Please design the adapter that carries a 0.5 kg camera on top of a microscope. The camera's picture has to be squared to the stage, so the adapter must turn freely in its sleeve and then lock.

Zero is the plane on which the camera's front seats, level with the sleeve's top. Measure upwards.

- Camera: C-mount, inside thread 25.4 mm x 32 an inch, 6 mm deep, with a clear opening of 20 mm behind it.
- Sleeve: bore 32 mm, from 0 down to a floor at -10. The floor has a 28 mm opening for the light.
- The sleeve has an M3 set screw, pointing inwards at -6.

The camera stands upright. It must not lift out when someone pulls its cable, and repeated locking must not spoil the turning fit. It takes its picture in near-infrared light, around 1100 nm, and reflections inside would haze it. 100 a year.

The sleeve gives the body: 31.96 mm in diameter to turn in 32 mm, and 10 mm high, so it stands on the floor and ends level with the top. The camera then seats on the shoulder at zero.

Above it stands the C-mount thread, 4 mm long, which stays clear of the camera's 6 mm depth. A 1.2 mm groove at its foot lets the camera screw right down to the shoulder.

For the lock I cut a groove 4 mm wide and 1 mm deep round the body, centred on the set screw. The screw can clamp at any angle. Its marks stay below the running surface, and it keeps the adapter from lifting out even when slightly loose.

The bore is 21 mm, just over the camera's 20 mm opening. That leaves 1.6 mm of wall at the thread's groove, enough for a 5 N camera that stands upright. Turned from aluminium bar and anodised black. That isn't enough inside: the usual black dye reflects much of the light at 1100 nm, so a bore that is only anodised would haze the picture. The bore, and the underside out to 27 mm in diameter, therefore also get a matt black paint with carbon pigment, which stays dark there; the thread, the shoulder and the running surface stay free of it. The paint ends short of the sleeve's floor, which begins at 28 mm, so the body still stands true. A coat of 0.03 mm leaves the bore at 20.94 mm, still over the camera's 20 mm.

The model, in CadQuery:

```python
"""C-mount. Turns in its sleeve to square the camera with the stage, and is locked by a screw in its groove.
Here z = 12 is the plane on which the camera seats, the brief's zero."""

import cadquery as cq


def about(width, middle=0):
    return middle - width / 2, middle + width / 2


RUN = 0.04  # comes off a shaft that turns or slides
C_MOUNT_H = 12
C_SEAT_D = 32
C_SEAT_Z = 2
C_GROOVE = about(4, C_MOUNT_H / 2), C_SEAT_D - 2
C_D = 25.4
C_PITCH = 25.4 / 32
C_L = 4
C_BORE = 21  # it and the underside out to 27 are painted matt black with carbon pigment, as the anodising's dye reflects at 1100 nm


def relief_of(d, pitch, shoulder, way):
    """Span and diameter of the groove in which an outside thread ends; way leads from the shoulder to the thread."""
    return sorted((shoulder, shoulder + way * round(max(1.2, 1.5 * pitch), 1))), round(d - 1.4 * pitch, 1)


def groove(span, root, outside):
    """The ring that a groove takes off a shaft along z."""
    return (
        cq.Workplane("XY", origin=(0, 0, span[0]))
        .circle(outside / 2)
        .circle(root / 2)
        .extrude(span[1] - span[0])
    )


result = (
    cq.Workplane("XY", origin=(0, 0, C_SEAT_Z))
    .circle((C_SEAT_D - RUN) / 2)
    .extrude(C_MOUNT_H - C_SEAT_Z)
    .faces(">Z")
    .workplane()
    .circle(C_D / 2)
    .extrude(C_L)
    .cut(groove(*C_GROOVE, C_SEAT_D))
    .cut(groove(*relief_of(C_D, C_PITCH, C_MOUNT_H, 1), C_D))
    .faces(">Z")
    .workplane(origin=(0, 0, 0))
    .hole(C_BORE)
)
```
